We need the flexible toothed cup of an 80 to 1 harmonic gear, 300 a year. Torque: 40 N m rated, 82 N m peak. Stations in mm from its boss's front; it opens rearward.

The boss sits in a 33 pilot, 1.5 deep, on the output flange. Fourteen M3 on a 28 circle hold it, at 18° to 162° in 24° steps and again opposite, with 3 mm dowels at 0 and 180°. A clamp ring 34 across presses from behind at 2.75. A 22.54 tube passes through the middle. From station 1.5 the flange leaves a room of 52.

The fixed ring gear has 162 teeth of module 0.3, tip circle 51, from 18.5 to 27. Inside, a ball bearing 49.1 across when round, from 19.3 to 26.5, pushes out 0.3 at two opposite places, at 6,000 rpm. A wall stands at 27.5. It runs in grease.

An 80 to 1 ratio against 162 fixed teeth means 160 here. The cup is tempered 42CrMo4, turned and then hobbed with shifted 20° stub teeth.

It must bend 0.3 mm all the time, so the wall is only 0.3 mm thick. Torque shear there is 82,000 / (2π × 24.7² × 0.3) = 71 MPa. The diaphragm tapers from 0.35 mm at the boss to 0.25 mm at 38 mm diameter, where shear peaks at 145 MPa. A 1 mm fillet joins it to the boss.

When bent, the wall cones outward toward the rim. The teeth are therefore cut gradually deeper over the last 5.5 mm, by 0.1 mm at the rim, so that they stand parallel to the ring gear's. Their tips fall from 51.2 to 51.05 mm at both ends.

A small cone at the mouth leads the bearing in. The dowel holes are finished together with the flange's, so the cup and its flange stay a pair.

CAD program (CadQuery, mm):

```python
"""Flexspline. Round, as it is made; the wave generator bends its rim into the ring gear's teeth."""

import math
import cadquery as cq

CLOSE_FIT = 0.01  # of the pilots that centre gear and motor shaft, H7/j6, which their screws draw home: cup, ring gear and wave generator run within 0.04 of one axis
EDGE = 0.3  # broken edge
CLEARANCE = {3: 3.4, 4: 4.5}
DOWEL_D = 3
MODULE = 0.3
CUP_TEETH = 160
PRESSURE_ANGLE = 20
TOOTH_W = 8.5
LEAD_RELIEF_L, FRONT_SHIFT, RIM_SHIFT = 5.5, 4.77, 4.42
CUP_TIP_D, CUP_END_TIP_D = 51.2, 51.05  # the tips fall off toward both ends
CUP_L = 27
CUP_BORE = 49.1
CUP_WALL = 0.3
CUP_CORNER = 1
CUP_MOUTH_LEAD = 0.15
CUP_BOSS_D, CUP_BOSS_BORE, CUP_BOSS_T = 33, 23, 2.75
DIAPHRAGM_T, DIAPHRAGM_ROOT_T, DIAPHRAGM_TAPER_D, DIAPHRAGM_FILLET = 0.25, 0.35, 38, 1  # it thickens toward the boss, where the wave bends it with 150 MPa
CUP_PCD = 28
CUP_SCREW_STEP = 24
CUP_DOWEL_ANGLES = [0, 180]
CUP_SCREW_ANGLES = [a + 90 + CUP_SCREW_STEP * k for a in CUP_DOWEL_ANGLES for k in range(-3, 4)]
WAVE_W = 7.2
WAVE_INSET = 0.5
CUP_D, CUP_TOOTH_Z, CUP_RELIEF_Z, CUP_BALL_Z = CUP_BORE + 2 * CUP_WALL, CUP_L - TOOTH_W, CUP_L - LEAD_RELIEF_L, CUP_L - WAVE_INSET - WAVE_W / 2
CUP_OUTSIDE = [(CUP_BOSS_D - CLOSE_FIT, 0, EDGE), (CUP_BOSS_D - CLOSE_FIT, CUP_BOSS_T - DIAPHRAGM_ROOT_T, -DIAPHRAGM_FILLET), (DIAPHRAGM_TAPER_D, CUP_BOSS_T - DIAPHRAGM_T),
               (CUP_D, CUP_BOSS_T - DIAPHRAGM_T, -CUP_CORNER - DIAPHRAGM_T), (CUP_D, CUP_TOOTH_Z - 1.5), (CUP_END_TIP_D, CUP_TOOTH_Z), (CUP_TIP_D, CUP_RELIEF_Z),
               (CUP_TIP_D, CUP_BALL_Z), (CUP_END_TIP_D, CUP_L)]
CUP_INSIDE = [(CUP_BOSS_BORE, 0, EDGE), (CUP_BOSS_BORE, CUP_BOSS_T, EDGE), (CUP_BORE, CUP_BOSS_T, -CUP_CORNER), (CUP_BORE, CUP_L - WAVE_INSET), (CUP_BORE + 2 * CUP_MOUTH_LEAD, CUP_L)]


def polar(r, angle):
    return r * math.cos(math.radians(angle)), r * math.sin(math.radians(angle))


def on_circle(pcd, angles):
    """Places on a bolt circle."""
    return [polar(pcd / 2, a) for a in angles]


def half_section(outside, inside):
    """The sketch that a turned piece is revolved from."""
    points = outside + inside[::-1]
    sketch = cq.Sketch().polygon([(d / 2, z) for d, z, *_ in points + points[:1]])
    for d, z, size in (p for p in points if len(p) == 3):
        corner = sketch.vertices(cq.selectors.NearestToPointSelector((d / 2, z, 0)))
        sketch = (corner.chamfer(size) if size > 0 else corner.fillet(-size)).reset()
    return sketch


def cup_tooth_width(d, shift):
    """Width of the cup's involute tooth at a diameter."""
    pitch_d, alpha = MODULE * CUP_TEETH, math.radians(PRESSURE_ANGLE)
    there = math.acos(pitch_d * math.cos(alpha) / d)
    return d * (MODULE * (math.pi / 2 + 2 * shift * math.tan(alpha)) / pitch_d + math.tan(alpha) - alpha - math.tan(there) + there)


def cup_gap(z, shift):
    """One gap between the cup's teeth, as the hob cuts it at that shift."""
    root = MODULE * (CUP_TEETH + 2 * shift - 2.5)
    half = [math.pi * d / CUP_TEETH / 2 - cup_tooth_width(d, shift) / 2 for d in (root + MODULE, CUP_TIP_D + 0.1)]
    side = [(root / 2, half[0] / 2), (root / 2 + MODULE / 2, half[0]), (CUP_TIP_D / 2 + 0.05, half[1])]
    points = [cq.Vector(r, -y, z) for r, y in side] + [cq.Vector(r, y, z) for r, y in side[::-1]]
    return cq.Face.makeFromWires(cq.Wire.makePolygon(points, close=True))


front, deeper = cup_gap(CUP_RELIEF_Z, FRONT_SHIFT), MODULE * (FRONT_SHIFT - RIM_SHIFT)
gap = cq.Solid.extrudeLinear(front, cq.Vector(0, 0, -TOOTH_W)).fuse(
    cq.Solid.extrudeLinear(front, cq.Vector(-deeper, 0, LEAD_RELIEF_L))
)
gaps = cq.Workplane("XY").polarArray(0, 0, 360, CUP_TEETH).eachpoint(lambda loc: gap.moved(loc))

cup = (
    cq.Workplane("XZ")
    .placeSketch(half_section(CUP_OUTSIDE, CUP_INSIDE))
    .revolve(360, (0, 0, 0), (0, 1, 0))
    .copyWorkplane(cq.Workplane("XY", origin=(0, 0, CUP_BOSS_T)))
    .pushPoints(on_circle(CUP_PCD, CUP_SCREW_ANGLES))
    .hole(CLEARANCE[3])
    .pushPoints(on_circle(CUP_PCD, CUP_DOWEL_ANGLES))
    .hole(DOWEL_D)
    .cut(gaps)
)

result = cup
```
